- Room air is let back into a vacuum chamber through its floor. This piece joins the floor to a vent valve that hangs below.
- Datum: the floor's underside. A 16 mm hole runs through the floor, 140 mm from the chamber's axis, with a counterbore 20.2 mm wide and 4 mm deep from below.
- The valve has a KF16 flange to ISO 2861 and is 88 mm long; the joint adds 4 mm. The clamp reaches 6 mm above this piece's sealing face and is closed by hand from behind, where its wing nut stands.
- Frame tubes 38 mm deep run under the floor, in front of and behind the hole, so a hand has to pass below them.
- The valve should end above the frame's sills, 202 mm below the floor.
- It weighs 0.36 kg, a pull of 3.5 N. Under vacuum, air pushes it up with 0.101 × π/4 × 23² = 42 N, where 23 mm is the middle of the O-ring.
- 25 a year, at room temperature.

Reach settles the length. At 50 mm, with 4 mm in the counterbore, the sealing face hangs 46 mm below the floor. The clamp's top is then 40 mm down, just under the 38 mm frame tubes, where a hand can close it. The valve ends 46 + 4 + 88 = 138 mm down, well above the sills.

I turn and drill it in one piece from 304 bar, sealing face last.

- **Flange:** KF16, 30 mm across with a 15° back and a recess 17.2 mm wide and 2.5 mm deep.
- **Neck:** 20 mm outside, to enter the counterbore with 0.2 mm of play and stand square for welding.
- **Bore:** 15 mm. It leaves a 1.1 mm shoulder for the centring ring and a 2.5 mm wall, ample for 42 N.

After welding it is electropolished together with the chamber.

CAD program (build123d, mm):

```python
"""Vent nozzle, drawn upside down: the sealing face is z = 0 and the neck ends at z = -50.

In place the neck points up, and the sealing face hangs 46 below the floor's underside.
"""

from math import radians, tan
from build123d import *

VENT_NOZZLE_L = 50
KF = {16: (30, 17.2, 18, 20), 25: (40, 26.2, 28, 28), 40: (55, 41.2, 42, 44.5), 50: (75, 52.2, 55, 57)}
KF_RIM = 3
KF_RECESS = 2.5
KF_BACK = 15


def outline(points, plane=Plane.XY):
    """A face through points (u, v), or (u, v, radius) where the corner is rounded."""
    with BuildSketch(plane) as face:
        Polygon(*[p[:2] for p in points], align=None)
        for p in points:
            if len(p) > 2:
                fillet(face.vertices().sort_by_distance((*p[:2], 0))[0], p[2])
    return face.sketch


def turned(profile, mode=Mode.ADD):
    """A profile of (radius, z) turned about z."""
    revolve(outline(profile, Plane.XZ), Axis.Z, mode=mode)


def kf_end(size, neck, bore, z=0, way=-1):
    """The profile of a clamp flange from its bore to its neck; the face lies at z, the neck toward way."""
    rim, recess = KF[size][0] / 2, KF[size][1] / 2
    back = KF_RIM + (rim - neck / 2) * tan(radians(KF_BACK))
    return [(r, z + way * h) for r, h in [(bore / 2, KF_RECESS), (recess, KF_RECESS), (recess, 0), (rim, 0), (rim, KF_RIM), (neck / 2, back)]]


def turned_piece(profile):
    with BuildPart() as piece:
        turned(profile)
    return piece.part


size = 16
neck = 20
bore = 15
length = VENT_NOZZLE_L

result = turned_piece([*kf_end(size, neck, bore), (neck / 2, -length), (bore / 2, -length)])
```
